A small lead screw in a prosthetic hand holds up to 1,000 N. Its motor pushes with only 140 N; the high loads come while the screw stands still. This part closes the lower end of its housing and carries the whole thrust. Heights count from the housing's lower face, upward.

- Housing: inside thread M9 × 0.75.
- A thrust ball bearing, 3 × 8 mm, must be supported at 3.0 mm. It may take only 420 N.
- At that load, springs have let the screw down so far that its shoulder, from 3 to 2 mm diameter, stands at 2.0 mm. From there this part must take the rest directly. The way down to there, 0.15 mm, is gauged on each screw, and set by choosing its cap; at 0.2 mm the springs lie flat.
- The screw's 2 mm tail passes through, turns at up to 1,320 rpm and needs a radial bearing.
- A gear case with a 2 mm floor lies under the housing. In its underside is a seat of 11.03 mm, 0.8 mm deep. This part clamps and centres it.
- A gear turns 2.2 mm below the datum.
- Greased for life. 1,250 a year.

Here one turned piece is bearing, end stop and clamp, so it is made of phosphor bronze, in which a steel screw can run directly.

The top face, at 3.0 mm, supports the ball bearing. In its middle a recess of 3.2 mm, 1 mm deep, has its floor at 2.0 mm. There the screw's shoulder lands once the bearing has its 420 N. The remaining 580 N press on a ring of 3.8 mm², with about 153 MPa, while the screw stands still.

The recess's depth of 1 mm is nominal. If it is over 0.05 mm too deep for its screw, the springs lie flat before the shoulder lands, and the bearing gets the whole 1,000 N. The caps are therefore turned with recesses in steps of 0.02 mm, and each screw gets the one in which it lands at 420 N or up to a step before. A step puts some 56 N more on the ring, which makes 167 MPa.

Below the recess a 2.03 mm bore, 4 mm long, guides the tail. The M9 thread engages over about 2.5 mm, and 1,000 N shears it with some 30 MPa.

An 11 mm flange, 0.8 mm thick, fills the seat in the gear case and ends flush with its floor, 0.2 mm from the gear. It centres the case on the screw, and so sets the distance between the gears. Thread, flange and bore are therefore cut in one chucking. Two blind 1.2 mm holes take a pin spanner, and thread locker keeps the cap from working loose.

The model, in CadQuery:

```python
"""Bearing cap. The housing's lower face, from which the brief counts heights, lies at z = -45.2 (FOOT_Z); +z is up."""

import cadquery as cq

RUN_FIT = 0.03
COLLAR_TOP = -36.7
COLLAR_H = 1
CAP_NECK = (8, 1.1)
CAP_PIN = (1.2, 1.5)
THRUST_H = 3.5
DISC_SPRING_T = 0.4
DISC_SPRING_CONE = 0.2
DISC_SPRINGS = 2
LANDING_D = 3.2
LANDING_DEPTH = 1
CAP_THREAD = 9
CAP_FLANGE_D = 11
CAP_FLANGE_H = 0.8
CAP_PIN_R = 3
FOOT_Z = -45.2
TAIL_D = 2
CASE_FLOOR = 2
THRUST_Z = COLLAR_TOP - COLLAR_H - DISC_SPRINGS * DISC_SPRING_T - DISC_SPRING_CONE - THRUST_H


def spun(points):
    """A turned piece, its half section given as (diameter, z) points and revolved about z."""
    return cq.Workplane("XZ").polyline([(d / 2, z) for d, z in points]).close().revolve(360, (0, 0, 0), (0, 1, 0))


LANDING_Z = THRUST_Z - LANDING_DEPTH

bottom = FOOT_Z - CASE_FLOOR
seat, (neck, relief) = bottom + CAP_FLANGE_H, CAP_NECK
cap = spun([(TAIL_D + RUN_FIT, bottom), (CAP_FLANGE_D, bottom), (CAP_FLANGE_D, seat), (neck, seat), (neck, seat + relief), (CAP_THREAD, seat + relief), (CAP_THREAD, THRUST_Z - 0.5),
            (CAP_THREAD - 1, THRUST_Z), (LANDING_D, THRUST_Z), (LANDING_D, LANDING_Z), (TAIL_D + RUN_FIT, LANDING_Z)])
pin_holes = (  # for a pin spanner
    cq.Workplane("XY", origin=(0, 0, bottom))
    .pushPoints([(-CAP_PIN_R, 0), (CAP_PIN_R, 0)])
    .circle(CAP_PIN[0] / 2)
    .extrude(CAP_PIN[1])
)

result = cap.cut(pin_holes)
```
